A prosthetic thumb is fixed to a plastic drum that swings on two bearings. The upper one lies above a slip clutch, so something must bridge the clutch and carry the drum up to it. Datum: the drum's axis, z up from its lower face.

- The drum's deck runs from z = 26.6 to 29.3. Above it the thumb's root stands round a bore of 6.2 mm radius. The deck may be recessed from below; the piece comes in from there.
- Bearing 683, bore 3 mm, from z = 36.6 to 39.6, takes up to 90 N across the axis.
- A 0.5 mm tendon wraps the axis at z = 35.9 on a radius of about 2 mm, and slides.
- Inside, and never touched: clutch parts 10 mm across up to z = 29.5, a nut above them, and a shaft end at z = 33.2. Below them a cup's 45° cone widens from radius 5 at z = 27.9 to 6.5 at 26.4, where its flat brim runs out to radius 12.5.

A magnet is read by an angle sensor close by; leave its field alone. 20 a year.

A hollow bell with a stub on top does the bridging. Steel would be stronger but would disturb the sensor's magnet, so it is brass C360. Stub, bell and flange are turned in one chucking and run true to each other; the inside is bored from the other end.

The stub is 2.97 mm thick. 90 N at the bearing's middle, 1.6 mm from the shoulder, gives 56 MPa. Below it a neck of 3.8 mm carries the tendon close to the axis, so swinging the thumb changes the tendon's length little.

The bell is 12.37 mm outside, to fill the bore with room for epoxy, and 10.7 mm inside, which leaves 0.35 mm round the clutch. Its ceiling at z = 33.7 clears the shaft by 0.5 mm. The mouth opens at 45° and follows the cone at 0.4 mm.

A flange 20 mm across and 1 mm thick lies in a recess of the deck, flush with its underside and 0.2 mm above the cup's brim. It spreads the bending over the plastic, and a 0.9 mm chamfered gusset joins it to the bell.

The model, in FreeCAD:

```python
"""Drum journal. Leads the thumb's loads and its tendon's pull from the deck into the upper bearing, past the clutch and the shaft's end."""

import math
import FreeCAD as App
import Part
from FreeCAD import Vector

PLAY, SNUG, BOND = 0.2, 0.1, 0.03  # between printed pieces, in a seat that locates, round what is bonded
EDGE_BREAK = 0.3
SPOOL_Z = 2.5
DECK_Z, DECK_THICK = 29.3, 2.7  # top of the drum's deck, and its thickness
HORN_R = 6.2
SWING_DRIVE_Z = 22.8
PIVOT_BEARING, PIVOT_Z = (3, 7, 3), 36.6  # 683
HUB_D = 10
HUB_FLANGE = 1
HUB_Z = SWING_DRIVE_Z + SPOOL_Z  # it stands on the end of the shaft's flat
CLUTCH_WEB = 1.6
WEB_Z = HUB_Z + HUB_FLANGE
CUP_BRIM = (25, 26.4)
CUP_FLOAT = 0.4
JOURNAL_D, JOURNAL_FLANGE, JOURNAL_GUSSET = 2 * HORN_R - BOND, (20, 1), 0.9  # the drum's journal lies in the deck and bridges the clutch
JOURNAL_BORE, JOURNAL_CEILING, JOURNAL_ROOF, NECK_D, STUB_D = 10.7, 33.7, 35.3, 3.8, 2.97
CEILING_Z = DECK_Z - DECK_THICK


def hat_foot(gap=0):
    """Radius at the brim of the cup's hat, a cone of 45 degrees that ends in the clutch's face; with a gap, of the room round it."""
    return HUB_D / 2 + WEB_Z + CLUTCH_WEB - CUP_BRIM[1] + gap * math.sqrt(2)


def journal_outside():
    """Radius and height from the stub's end down to the flange: the stub in the upper bearing, the neck that the thumb's tendon passes, the bell, and its gusset."""
    end, shoulder, flange = PIVOT_Z + PIVOT_BEARING[2] - PLAY, PIVOT_Z - SNUG, CEILING_Z + JOURNAL_FLANGE[1]
    stub, neck, bell, rim = STUB_D / 2, NECK_D / 2, JOURNAL_D / 2, JOURNAL_FLANGE[0] / 2
    return [(stub - EDGE_BREAK, end), (stub, end - EDGE_BREAK), (stub, shoulder), (neck, shoulder), (neck, JOURNAL_ROOF), (bell - JOURNAL_GUSSET, JOURNAL_ROOF),
            (bell, JOURNAL_ROOF - JOURNAL_GUSSET), (bell, flange + JOURNAL_GUSSET), (bell + JOURNAL_GUSSET, flange), (rim - EDGE_BREAK, flange), (rim, flange - EDGE_BREAK), (rim, CEILING_Z)]


def journal_inside():
    """Radius and height from the journal's mouth up to its ceiling."""
    mouth, bore = hat_foot(CUP_FLOAT) - (CEILING_Z - CUP_BRIM[1]), JOURNAL_BORE / 2
    return [(mouth, CEILING_Z), (bore, CEILING_Z + mouth - bore), (bore, JOURNAL_CEILING)]


outside = journal_outside()
profile = [(0, JOURNAL_CEILING), *reversed(journal_inside()), *reversed(outside), (0, outside[0][1])]
points = [Vector(r, 0, z) for r, z in profile]
face = Part.Face(Part.makePolygon(points + points[:1]))
journal = face.revolve(Vector(0, 0, 0), Vector(0, 0, 1), 360)

result = journal
Part.show(result)
```
